This shaft takes a robot's tool rotation from a reducer down out of the base, to a universal joint. Heights count upward from the centre of the joint's cross.

- Joint: its hub's bore is 12 mm, its end face is at 28, and a 4 mm lock pin crosses it at 22.
- Lip seal for a 15 mm shaft, at 32 to 39, fitted from below after the bearings.
- Two 15 × 32 × 9 ball bearings at 50 to 68, pushed on from below.
- The housing's bore is 28 mm from 68 to 81, and 50 above.
- Coupling sleeve: bore 14 mm, lower end at 173. It drives through a 5 × 5 × 20 key. The reducer's shaft starts at 199.
- Torque 6 N·m, 18 peak, reversing, at up to 300 rpm. The joint's angle, up to 48°, adds a bending couple of up to 20 N·m at peak torque.
- The lower end is splashed.
- 150 a year.

Everything slides on from the ends, so the diameters step down both ways from a 20 mm middle, and the shaft is turned from bright 20 mm bar. The bar is stainless 420, bought quenched and tempered to 600 MPa yield: stainless because the shaft's lower end stands in the splash zone, and tempered for the sake of its stub.

The bearings stop against the 20 mm shoulder, and a circlip groove below holds them. Their seat is k5. The track under it is 14.95, so they pass it freely. Below the track, a 20° cone down to 12.4 mm spreads the seal's lip without cutting it.

The weakest place is the 12 mm stub at its pin hole: 18,000 N·mm / 233 mm³ = 77 MPa of shear at peak torque, and about half of the couple adds 10,000 / 74 = 135 MPa of bending. Together they make √(135² + 3 × 77²) = 190 MPa. 304 yields at about 200, which would leave no margin for the reversals and the hole's notch. The tempered 420 leaves a factor of 600 / 190 = 3.2 for them. It resists rust less well than 304, but well enough for splashed water; the joint's yokes are of it too.

The 20 N·m couple puts about 2.2 kN on each bearing, with 9 mm between their middles, which they can bear: their static rating is 2.85 kN.

The top end is 14 mm and 24 long, which leaves 2 mm to the reducer's shaft. Its keyway is 3 deep.

The model, in OpenSCAD:

```openscad
// Drive shaft. Takes the tool's rotation from the reducer down to the universal joint. z = 0 lies 54 below the centre of the joint's cross

$fn = 96;

UPPER_CROSS_Z = 54;
LEAD = 0.5;  // lead-in chamfers
PRESS = 0.02;  // a pressed pin's hole is reamed so much under size
JOURNAL_D = 15;
COLUMN_BEARING = [15, 32, 9];
COLUMN_BEARING_Z = 104;
// h11, which the bearings pass freely, and the 20 degree lead-in of DIN 3760
SEAL_TRACK_D = 14.95;
SEAL_LEAD_D = 12.4;
SEAL_LEAD_L = 3.5;
SHAFT_D = 20;  // bright bar of stainless 420, quenched and tempered to 600 MPa yield
COUPLING_Z = 227;
KEY_W = 5;
KEY_L = 20;
SHAFT_END_D = 14;
SHAFT_END_L = 24;
YOKE_D = 25;
YOKE_L = 28;
YOKE_BORE = 12;
// each pin is pressed through hub and stub
STUB_D = YOKE_BORE - 0.02;
STUB_L = 12.5;
LOCK_PIN_D = 4;
LOCK_PIN_Z = 22;

function xy(p) = [p[0], p[1]];
function toward(a, b, d) = a + d * (b - a) / norm(b - a);

// An outline of (r, z); a third number chamfers that corner.
function chamfered(points) = let (n = len(points)) [
    for (i = [0 : n - 1])
        let (
            point = points[i],
            here = xy(point),
            before = xy(points[(i + n - 1) % n]),
            after = xy(points[(i + 1) % n])
        )
        each len(point) > 2
            ? [toward(here, before, point[2]), toward(here, after, point[2])]
            : [here]
];

COLUMN_SHOULDER = COLUMN_BEARING_Z + 2 * COLUMN_BEARING[2];

// The hole for a yoke's lock pin, along y; hub and stub are reamed alike.
module pin_hole(z) {
    translate([0, 0, z])
        rotate([90, 0, 0])
            cylinder(h = 2 * YOKE_D, d = LOCK_PIN_D - PRESS, center = true);
}

SHAFT_FOOT = UPPER_CROSS_Z + YOKE_L;
SHAFT_TOP = COUPLING_Z + SHAFT_END_L;
JOURNAL_R = JOURNAL_D / 2 + 0.003;  // k5
SHAFT_RING = [14.3, 1.1];  // groove of DIN 471
DRIVE_SHAFT = [
    [0, SHAFT_FOOT - STUB_L],
    [STUB_D / 2, SHAFT_FOOT - STUB_L, LEAD],
    [STUB_D / 2, SHAFT_FOOT],
    [SEAL_LEAD_D / 2, SHAFT_FOOT],
    [SEAL_TRACK_D / 2, SHAFT_FOOT + SEAL_LEAD_L],
    [SEAL_TRACK_D / 2, COLUMN_BEARING_Z],
    [JOURNAL_R, COLUMN_BEARING_Z + LEAD],
    [JOURNAL_R, COLUMN_SHOULDER],
    [SHAFT_D / 2, COLUMN_SHOULDER, 0.3],
    [SHAFT_D / 2, COUPLING_Z, LEAD],
    [SHAFT_END_D / 2 - 0.01, COUPLING_Z],
    [SHAFT_END_D / 2 - 0.01, SHAFT_TOP, LEAD],
    [0, SHAFT_TOP]
];
// DIN 6885, P9
KEY_Z = COUPLING_Z + SHAFT_END_L / 2;
KEY_FLOOR = SHAFT_END_D / 2 - 3;
KEY_SEAT_W = KEY_W - 0.03;

module ring_groove() {
    rotate_extrude()
        translate([SHAFT_RING[0] / 2, COLUMN_BEARING_Z - SHAFT_RING[1]])
            square([SHAFT_D - SHAFT_RING[0] / 2, SHAFT_RING[1]]);
}

module key_seat() {
    hull()
        for (side = [-1, 1])
            translate([KEY_FLOOR, 0, KEY_Z + side * (KEY_L - KEY_SEAT_W) / 2])
                rotate([0, 90, 0])
                    cylinder(h = KEY_W, d = KEY_SEAT_W);
}

difference() {
    rotate_extrude()
        polygon(chamfered(DRIVE_SHAFT));
    ring_groove();
    pin_hole(UPPER_CROSS_Z + LOCK_PIN_Z);
    key_seat();
}
```
